- Backs up the front end of a quadcopter's 3 mm floor plate from below, where two slots weaken it.
- Datum: midway between two M3 screws at y ±15.5 mm, nose at -x. The screws enter from below, pass through this part and the floor, and end in posts above.
- The slots are 6.2 mm along x and 2.7 mm wide, centred at (-7.5, ±10.85). Tabs in them stop 0.3 mm above the floor's underside.
- The floor's front edge lies about 15 mm ahead of the datum at the centre and 16.5 mm at its foremost points. Nothing should stick out past it.
- Nose impacts push the tabs against the ends of their slots.
- Mass counts: the whole frame should weigh 160 g.
- 10,000 a year, beginning with sets that are only fitted on the ground.

The floor is cut through at both slots, so this part runs unbroken beneath them. It is a flat plate, 2.5 mm thick, routed from phenolic laminate for the ground sets and from carbon fibre epoxy for flight.

Its front and side edges follow the floor's outline, so nothing protrudes to catch in a crash. At the back it ends just behind the screws, because the two slots that it backs lie ahead of them. It does not back the floor 15.5 mm behind the datum, where a window and two more slots leave only about 14 mm of its width.

Two windows take out mass between the slots. They stay inboard of the slots, so each slot is fully backed, and they leave a narrow rib on the centre line. Their tightest corners have 1.2 mm radius, which a 2 mm cutter can follow.

The two 3.2 mm screw holes have a 0.3 mm chamfer on the underside, where the screws enter. The part is cut with that side up, so the chamfers need no second setting.

CAD program (OpenSCAD, mm):

```openscad
// Nose doubler, drawn with its underside up. Origin midway between its screws, on the face that meets the floor.

$fn = 96;

NOSE_DOUBLER_T = 2.5;
M3_HOLE = 3.2;
LEAD_IN = 0.3;  // on the side from which a screw of the frame enters a hole
NOSE_SCREW = [-84.5, 15.5];
// corners: x, y, radius
NOSE_RECESS = [[-99.5, 0, 20], [-98.5, 6, 1.5], [-101, 8, 1.2]];
NOSE_EDGE = concat(NOSE_RECESS, [[-101, 10.5, 2], [-94, 18.5, 15], [-82.5, 19, 2]]);
NOSE_DOUBLER_BACK = [[-77.5, 14.5, 2], [-77, 11, 3], [-82.5, 0, 5]];
NOSE_DOUBLER_WINDOW = [[-94, 1.2, 1.2], [-93, 6, 4], [-85.5, 10, 1.2], [-86.5, 1.2, 1.2]];
eps = 0.01;

// A closed outline from its side y >= 0.
function mirrored(corners) = concat(
    corners,
    [for (i = [len(corners) - 1 : -1 : 0]) let (c = corners[i]) if (c[1] != 0) [c[0], -c[1], c[2]]]
);

function pair(x, y) = [[x, -y], [x, y]];

function xy(corner) = [corner[0], corner[1]];
function unit(v) = v / norm(v);

// Points of the arc of radius r that rounds corner p between its neighbours a and b.
function corner_arc(a, p, b, r) =
    let (
        u = unit(a - p),
        v = unit(b - p),
        half = acos(u * v) / 2,
        centre = p + unit(u + v) * r / sin(half),
        start = p + u * r / tan(half) - centre,
        from = atan2(start[1], start[0]),
        turn = sign(cross(-u, v)) * (180 - 2 * half),
        steps = max(4, ceil($fn * abs(turn) / 360))
    )
    [for (i = [0 : steps]) centre + r * [cos(from + turn * i / steps), sin(from + turn * i / steps)]];

// A routed outline through corners [x, y, radius].
module rounded_polygon(corners) {
    n = len(corners);
    polygon([
        for (i = [0 : n - 1])
            each corner_arc(
                xy(corners[(i + n - 1) % n]), xy(corners[i]), xy(corners[(i + 1) % n]), corners[i][2]
            )
    ]);
}

// M3 through holes with a chamfered mouth in the upper face, at height z.
module lead_in_holes(places, z, d = M3_HOLE) {
    for (p = places) translate([p[0], p[1], 0]) {
        translate([0, 0, -eps]) cylinder(h = z + 2 * eps, d = d);
        translate([0, 0, z - LEAD_IN])
            cylinder(h = LEAD_IN + eps, r1 = d / 2, r2 = d / 2 + LEAD_IN + eps);
    }
}

module doubler() {
    difference() {
        linear_extrude(height = NOSE_DOUBLER_T)
            translate([-NOSE_SCREW[0], 0])
                difference() {
                    rounded_polygon(mirrored(concat(NOSE_EDGE, NOSE_DOUBLER_BACK)));
                    for (side = [1, -1])
                        rounded_polygon([for (c = NOSE_DOUBLER_WINDOW) [c[0], side * c[1], c[2]]]);
                }
        lead_in_holes(pair(0, NOSE_SCREW[1]), NOSE_DOUBLER_T);
    }
}

doubler();
```
